It carries a robot's arm on the torso and houses the servo that swings it. From the servo's middle, z is up along the swing axis and y points into the torso.

- Servo 45.2 × 24.8 × 32, horn down, body toward +y as far as y 35. The horn is 20 across, with its face at z −19.3. In the servo's top are two sockets, within x ±10.5 and y 12 to 20, and holes for two 2.2 tapping screws at x ±10, y 31.
- Bearings for the arm's bracket: 20 × 32 × 7, outer face at z −28.3, and 10 × 19 × 5, outer face at z 22.1. The bracket swings ±100°; its fork leaves room from z −29.3 to 23.1, and 20 from the axis toward the arm. Its underside is at z −34.3, and its screw heads reach down to z −35.3.
- Torso floor at z −13, with M4 threads at x ±9, y 55 and 78. The torso's opening is 32 wide.
- The arm's load: 27 N and 11 N m, from any side in the swing.
- Three wires, two of 1.8 and one of 1.3, run from the torso to the servo, and on down to the arm, clear of the bracket.
- A safety strip 30 × 8 × 6 must hang lower than the bracket.
- 100 a year, for indoor use.

The servo's shaft should give torque and nothing else, so the mount is a cradle round the whole case with a bearing seat under and over it. The bearings' middles are 44 mm apart, and 11 N m loads each with about 250 N. Their seats are 0.3 mm over size for bonding, which takes up the print's scatter.

It is sintered in PA12, lying on its side so that the arm bends it along the layers. A stem 31 mm wide passes the torso's opening and stands on the floor. With the arm out sideways, each of the two screws on the far side pulls about 210 N. The heads are sunk, with 20 mm of nylon under them.

The wires lie in a groove on top, partly under lips. They go down a shaft at y 37 to 43, behind the bracket's fork. A 3 mm rib under the cradle brings the safety strip's lower face to z −37.3, 3 mm below the bracket and 2 mm below its screw heads. Without the rib the strip would be level with the bracket, and the heads 1 mm lower.

The part in CadQuery (millimetres):

```python
"""Shoulder mount. About the swing servo's middle: a cradle round the whole servo with a bearing under and over it, and the stem that is screwed down inside the torso."""

import cadquery as cq

PLATE = 6  # of the flat plates
CLEAR = {2.2: 2.5, 2.5: 2.9, 2.9: 3.2, 3: 3.4, 4: 4.5, 5: 5.5, 8: 9}  # clearance holes, by screw
BOND = 0.3  # the play of a bonded seat in a print, which outlasts its scatter


def grid(xs, ys):
    return [(x, y) for x in xs for y in ys]


def both(v, middle=0):
    return middle - v, middle + v


SERVO_TAIL = 35
SERVO_W = 24.8
SERVO_H = 32
HORN_D = 20
HORN_Z = 19.3
SERVO_SCREW_X, SERVO_SCREW_Y = 31, 10
SERVO_SCREWS = grid((SERVO_SCREW_X,), both(SERVO_SCREW_Y))
PLUG_WAY_X, PLUG_WAY_HALF = (11.7, 21), 10.8  # a window over the servo's two sockets
POCKET_W, POCKET_H, POCKET_END = SERVO_W + 0.3, SERVO_H + 0.2, SERVO_TAIL + 0.1
SOCKET_HALF = 19
TORSO_Z = 331
FLOOR_Z = TORSO_Z + 1
FLOOR_TOP = FLOOR_Z + PLATE
EDGE_W = 8
SHOULDER_Z = 347
SWING_RISE = 4
MOUNT_HALF, MOUNT_R, MOUNT_L, MOUNT_SCREWS, MOUNT_GRIP = 15.5, 19, 86, grid(both(9), (55, 78)), 20
MOUNT_FOOT_Z = FLOOR_TOP - SHOULDER_Z - SWING_RISE
MOUNT_EDGE_Y = 30
MOUNT_RIB = 3
HARNESS_SHAFT_HALF, HARNESS_SHAFT_Y = 5.5, (37, 43)
LOWER_BEARING = (20, 32, 7)
UPPER_BEARING = (10, 19, 5)
SWING_HUB_L = 10
SWING_COLLAR = 1
MOUNT_Z = (SWING_COLLAR - HORN_Z - SWING_HUB_L, POCKET_H / 2 + 1 + UPPER_BEARING[2])  # the outer faces of the two bearings


def pad(xs, ys, zs):
    """A block between the limits given along x, y and z."""
    return cq.Workplane("XY", origin=(sum(xs) / 2, sum(ys) / 2, sum(zs) / 2)).box(xs[1] - xs[0], ys[1] - ys[0], zs[1] - zs[0])


def bosses(d, span, spots=((0, 0),)):
    """Round bosses over a span along z, at spots given on x and y."""
    return cq.Workplane("XY", origin=(0, 0, span[0])).pushPoints(spots).circle(d / 2).extrude(span[1] - span[0])


def rims(part, radius, height):
    """The round edges of that radius at that height."""
    return part.edges("%CIRCLE").filter(lambda e: abs(e.radius() - radius) < 0.01 and abs(e.Center().z - height) < 0.01)


(low, high), floor, roof = MOUNT_Z, -HORN_Z - 0.2, POCKET_H / 2
outline = cq.Workplane("XY").circle(MOUNT_R).extrude(-low, both=True).union(pad(both(MOUNT_HALF), (0, MOUNT_L), both(-low)))
mount = (
    cq.Workplane("YZ", origin=(-MOUNT_R, 0, 0))
    .polyline([(-MOUNT_R, low), (POCKET_END, low), (45, MOUNT_FOOT_Z), (MOUNT_L, MOUNT_FOOT_Z), (MOUNT_L, high), (-MOUNT_R, high)])
    .close()
    .extrude(2 * MOUNT_R)
    .intersect(outline)
    .cut(pad(both(POCKET_W / 2), (-MOUNT_R, POCKET_END), both(roof)))
)
horn_way = cq.Workplane("XY", origin=(0, -MOUNT_R / 2, floor)).slot2D(MOUNT_R + HORN_D + 0.8, HORN_D + 0.8, 90).extrude(-floor)  # the horn's way
mount = mount.cut(horn_way)
for (_, outside, width), face, end, way in ((LOWER_BEARING, low, floor, 1), (UPPER_BEARING, high, roof, -1)):  # the bearings are bonded in
    mount = mount.cut(bosses(outside - 3, (face, end))).cut(bosses(outside + BOND, (face, face + way * width)))
    mount = rims(mount, (outside + BOND) / 2, face).chamfer(0.4)

spots = [(y, x) for x, y in SERVO_SCREWS]
mount = (
    mount.cut(pad(both(PLUG_WAY_HALF), PLUG_WAY_X, (roof, high)))
    .cut(pad(both(4), (HARNESS_SHAFT_Y[0], MOUNT_L), (roof, high)))  # the harness is laid into this groove from above
    .cut(pad(both(4), (PLUG_WAY_X[1], HARNESS_SHAFT_Y[0]), (roof, high - 1.5)))  # where the bracket sweeps over it, lips keep it down
    .cut(pad(both(1.2), (PLUG_WAY_X[1], HARNESS_SHAFT_Y[0]), (roof, high)))
    .cut(pad(both(HARNESS_SHAFT_HALF), HARNESS_SHAFT_Y, MOUNT_Z))  # it leaves downward, behind all that swings
    .cut(pad(both(HARNESS_SHAFT_HALF), (HARNESS_SHAFT_Y[0], MOUNT_L), (low, MOUNT_FOOT_Z)))  # under the stem the shaft is open to the rear
    .union(pad(both(MOUNT_HALF), both(EDGE_W / 2, MOUNT_EDGE_Y), (low - MOUNT_RIB, low)))
    .cut(bosses(CLEAR[2.2], (roof, high), spots))
    .cut(bosses(4.6, (SOCKET_HALF, high), spots))
    .cut(bosses(CLEAR[4], MOUNT_Z, MOUNT_SCREWS))
    .cut(bosses(7.6, (MOUNT_FOOT_Z + MOUNT_GRIP, high), MOUNT_SCREWS))
)

result = mount
```
